- The spindle of a drone motor whose outer bell turns and carries a propeller on top.
- Heights from the underside of the motor's base:
  - Two 696 bearings (bore 6 mm) at 3.5 to 8.5 and 18 to 23. Their inner rings are 8.9 mm outside; the outer rings begin at 9.4 mm.
  - Bell: bore 6.5 mm, from 24.5 to 32.5. It must be fixed to the shaft.
  - Propeller hub: bore 6.1 mm, from 32.5 to 45.5, clamped on the bell by an M6 lock nut 9.1 mm high.
- Below the lower bearing, an M3 screw with a washer squeezes a 1.5 mm O-ring against the inner ring, for preload.
- Thrust: 55 N upward. Motor torque passes from bell to propeller directly; the shaft feels torque only while the nut is turned.
- Up to 8,700 rpm with the propeller and 16,600 rpm without it, in dust. 4,000 a year.

Bearings, bell and nut each want a different fit on one axis, so the shaft is turned in one piece from 420 stainless, hardened and ground.

The journal is 5.99 mm, a slip fit. The inner rings must slide for the O-ring to preload them. It ends 1.15 mm below the lower bearing, which squeezes the 1.5 mm cord by 0.35 mm.

Above the upper bearing an 8 mm collar, 0.4 mm high, rests on the inner ring alone. Over it a 10 mm flange bears under the bell and takes the nut's pull. The collar keeps this flange off the outer ring.

The bell's seat is 6.535 mm, 0.035 mm tight, and is set in retaining compound, because only this joint holds the shaft while the nut is turned. A short taper leads down to 6 mm for the propeller and the M6 thread. The top is at 55.5 mm, 0.9 mm above the nut.

The lower end is tapped M3, 6.5 mm deep. At 55 N its screw sees about 11 MPa.

CAD program (build123d, mm):

```python
"""Shaft. The collar rests on the inner ring alone, and the flange takes the nut's pull; above them lie the bell's seat, the propeller's, and the M6 thread."""

import math
from build123d import *

ON_BASE = (Align.CENTER, Align.CENTER, Align.MIN)
M3_DRILL = 2.5
BEARING_BORE = 6
BEARING_WIDE = 5
JOURNAL_D = BEARING_BORE - 0.01  # the inner rings slide on it, so that the O-ring preloads them
LOW_BEARING_Z = 3.5
HIGH_BEARING_Z = 18
BELL_HUB_Z = 24.5
BELL_BORE = 6.5
PROP_Z = 32.5
COLLAR_D, COLLAR_Z, FLANGE_D, FLANGE_Z, PRESS = 8, HIGH_BEARING_Z + BEARING_WIDE, 10, BELL_HUB_Z - 1.1, 0.035
O_RING_GAP = 1.15
SHAFT_Z = LOW_BEARING_Z - O_RING_GAP
SHAFT_TOP = 55.5
SHAFT_TAP = 6.5
SHAFT_DRILL = 9.5
CENTRE_HOLE = 2.4
LEAD_IN = 0.3
SEAT_TAPER = 0.7
THREAD_LEAD = 0.7


def turned(points):
    """The solid that a half section (radius, z) gives about z."""
    with BuildPart(mode=Mode.PRIVATE) as body:
        with BuildSketch(Plane.XZ):
            with BuildLine():
                Polyline(*points, close=True)
            make_face()
        revolve(axis=Axis.Z)
    return body.part


journal, r, seat = JOURNAL_D / 2, BEARING_BORE / 2, (BELL_BORE + PRESS) / 2
with BuildPart() as shaft:
    add(turned([(0, SHAFT_Z), (journal - LEAD_IN, SHAFT_Z), (journal, SHAFT_Z + LEAD_IN), (journal, COLLAR_Z), (COLLAR_D / 2, COLLAR_Z), (COLLAR_D / 2, FLANGE_Z),
                (FLANGE_D / 2, FLANGE_Z), (FLANGE_D / 2, BELL_HUB_Z), (seat, BELL_HUB_Z),
                (seat, PROP_Z - LEAD_IN - SEAT_TAPER), (r, PROP_Z - LEAD_IN), (r, SHAFT_TOP - THREAD_LEAD),
                (r - THREAD_LEAD, SHAFT_TOP), (CENTRE_HOLE / 2, SHAFT_TOP), (0, SHAFT_TOP - CENTRE_HOLE / 2 / math.tan(math.radians(30)))]))
    with Locations((0, 0, SHAFT_Z)):
        Cylinder(M3_DRILL / 2, SHAFT_DRILL, align=ON_BASE, mode=Mode.SUBTRACT)
        Cylinder(3 / 2, SHAFT_TAP, align=ON_BASE, mode=Mode.SUBTRACT)

result = shaft.part
```
